- Spreads a gas and air mixture as flame under one cooking zone, 240 mm wide and 458 mm long.
- Datum: the mixing tube's axis (x = 0, z = 0) and its air-inlet end (y = 0).
- Mixing tube: 19 mm outside diameter, along the axis, ending at y = 338. The mixture leaves there.
- Flame channels to the neighbouring burners: 22 mm wide, centred on y = 219. They sit on this part with 25 mm saddles centred at x = ±55 and need flame under them.
- A support plate is welded under it: top face at z = -12.5, from y = 336 to 374.
- Firebox walls leave y = 35 to 400 free. Briquettes start at z = 62.
- Heat: 4.4 kW of natural gas. The part reaches about 400 °C, with fat dripping on it.
- 6,000 a year.

One pipe down the middle would leave the zone's sides cold, so the mixture enters a U at its bend and runs forward in two legs at x = ±55, under the flame channels' saddles.

The U is 25 × 1 mm stainless 304 tube, bent over a mandrel at 55 mm radius. That is 2.2 diameters, which the thin wall follows. The legs are 217 mm long. Their open ends are left for welded caps.

A 19.25 mm hole in the inside of the bend takes the mixing tube with 0.13 mm round it for the weld.

The 128 ports are 2 mm, at 9 mm pitch, in two rows 45° to each side of the top, so the flames spread sideways. Together they have 402 mm², or 11 W/mm² at 4.4 kW. Four ports are left out of the inner row above the inlet. Ports and inlet are drilled in a jig after bending, so bending cannot stretch them.

The part in FreeCAD (millimetres):

```python
"""Burner tube."""

import FreeCAD as App
import Part
from FreeCAD import Vector

SIDES = (1, -1)
TUBE_D = 25
TUBE_WALL = 1
MIXER_D = 19
U_R = 55
U_FRONT = 71
U_BACK = 343
PORT_D, PORT_PITCH, PORTS = 2, 9, 66
MIXER_HOLE = MIXER_D + 0.25


def burner_line():
    y = U_BACK - U_R
    right, left = Vector(U_R, y, 0), Vector(-U_R, y, 0)
    return Part.Wire([
        Part.LineSegment(Vector(U_R, U_FRONT, 0), right).toShape(),
        Part.Arc(right, Vector(0, U_BACK, 0), left).toShape(),
        Part.LineSegment(left, Vector(-U_R, U_FRONT, 0)).toShape(),
    ])


def point_on(line, distance):
    """The point at a distance along the line, and the tangent there."""
    for edge in line.OrderedEdges:
        if distance <= edge.Length:
            break
        distance -= edge.Length
    u = edge.getParameterByLength(distance)
    return edge.valueAt(u), edge.tangentAt(u)


def burner_ports():
    """Two rows, 45 degrees to each side of the top: the mouth of each port, and the way in."""
    line, ports = burner_line(), []
    for k in range(PORTS):
        point, tangent = point_on(line, line.Length / 2 + (k - (PORTS - 1) / 2) * PORT_PITCH)
        for s in SIDES:
            out = (Vector(0, 0, 1) + tangent.cross(Vector(0, 0, s))).normalize()
            mouth = point + out * (TUBE_D / 2)
            if abs(mouth.x) > MIXER_D * 0.7 or mouth.y > U_BACK:
                ports.append((mouth, out * -1))
    return ports


def sweep_circle(radius):
    circle = Part.Circle(Vector(U_R, U_FRONT, 0), Vector(0, -1, 0), radius)
    return burner_line().makePipeShell([Part.Wire(circle.toShape())], True)


tube = sweep_circle(TUBE_D / 2).cut(sweep_circle(TUBE_D / 2 - TUBE_WALL))
mixer_hole = Part.makeCylinder(MIXER_HOLE / 2, TUBE_D, Vector(0, U_BACK, 0), Vector(0, -1, 0))
ports = [Part.makeCylinder(PORT_D / 2, 4, mouth - way * 2, way) for mouth, way in burner_ports()]

result = tube.cut(mixer_hole).cut(ports)
Part.show(result)
```
